We need a cover for the guide track in the side of a gripper's steel body. In the track run an 8 mm pin and the 12 mm roller on it, and the cover keeps both from coming out sideways.

It lies in a recess 53.6 × 16.6 mm with 4.3 mm corner radii, 2.7 mm deep. Datum is the recess centre, x along its length. Pin and roller end 0.2 mm below the recess floor. A 5 mm stem is fixed to the pin's end after the cover is on, and must pass out through it; its axis travels from x = -10.5 to +11.5 on the centre line. The floor has M3 threads at x = ±22, 6.3 mm deep. A sensor housing is bolted flat over the recess, so nothing may stand above it. Side loads are small. Expect oil and some dust. 800 a year.

A flat plate does this job, so I laser cut it from 2.5 mm mild steel sheet and blacken it. It lies 0.2 mm under the body's face, and the sensor housing rests on the body alone. At 53 × 16 mm it has 0.3 mm of play all round.

The slot has to pass the stem but hold the pin. At 6 mm wide it gives the stem 0.5 mm on each side, and still covers the 8 mm pin by 1 mm and the roller by 3 mm along both edges. Its end centres are 24 mm apart, from -12 to +12, so the stem never reaches an end.

Two M3 countersunk screws hold the plate, with their heads inside its thickness. Between the slot and each countersink 3.6 mm of metal remains.

The model, in FreeCAD:

```python
"""Side cover: a flat plate with a slot for the stem. z = 0 lies on the recess floor."""

import FreeCAD as App
import Part
from FreeCAD import Vector

STROKE = 21.5
SLOT_SPARE = (2, 0.5)  # beyond the stroke at the -x and the +x end; a rubber stop lets the pin go up to 0.5 further toward -x
SLOT_TRAVEL = STROKE + sum(SLOT_SPARE)
COVER_L = 53
COVER_H = 16
COVER_T = 2.5
COVER_R = 4
COVER_SCREW_X, COVER_SLOT_W = 22, 6
CLEAR = {2.5: 2.9, 3: 3.4, 5: 5.5, 8: 9}
SUNK_HEAD = 2.24  # ISO 10642 head over diameter
BOTH = (1, -1)


def drilled(d, depth, mouth):
    """What a drill takes out below z = 0, with a 90 degree mouth of that diameter."""
    sink = (mouth - d) / 2
    hole = Part.makeCylinder(d / 2, depth, Vector(0, 0, -depth))
    return hole.fuse(Part.makeCone(d / 2, mouth / 2, sink, Vector(0, 0, -sink))).removeSplitter()


def make_far_cover():
    """The plate with its screw holes, before the slot is cut."""
    cover = Part.makeBox(COVER_L, COVER_H, COVER_T, Vector(-COVER_L / 2, -COVER_H / 2, 0))
    corners = [e for e in cover.Edges if e.BoundBox.ZLength > COVER_T / 2]
    cover = cover.makeFillet(COVER_R, corners)
    hole = drilled(CLEAR[3], COVER_T, 3 * SUNK_HEAD)
    for s in BOTH:
        cover = cover.cut(hole.translated(Vector(s * COVER_SCREW_X, 0, COVER_T)))
    return cover


def make_slot(travel, width, height):
    """A slot along x, centred on the origin, with travel between its end centres."""
    x, r = travel / 2, width / 2
    outline = Part.Wire([
        Part.LineSegment(Vector(-x, -r, 0), Vector(x, -r, 0)).toShape(),
        Part.Arc(Vector(x, -r, 0), Vector(x + r, 0, 0), Vector(x, r, 0)).toShape(),
        Part.LineSegment(Vector(x, r, 0), Vector(-x, r, 0)).toShape(),
        Part.Arc(Vector(-x, r, 0), Vector(-x - r, 0, 0), Vector(-x, -r, 0)).toShape(),
    ])
    return Part.Face(outline).extrude(Vector(0, 0, height))


cover = make_far_cover()
cover = cover.cut(make_slot(SLOT_TRAVEL, COVER_SLOT_W, COVER_T))

result = cover.removeSplitter()
Part.show(result)
```
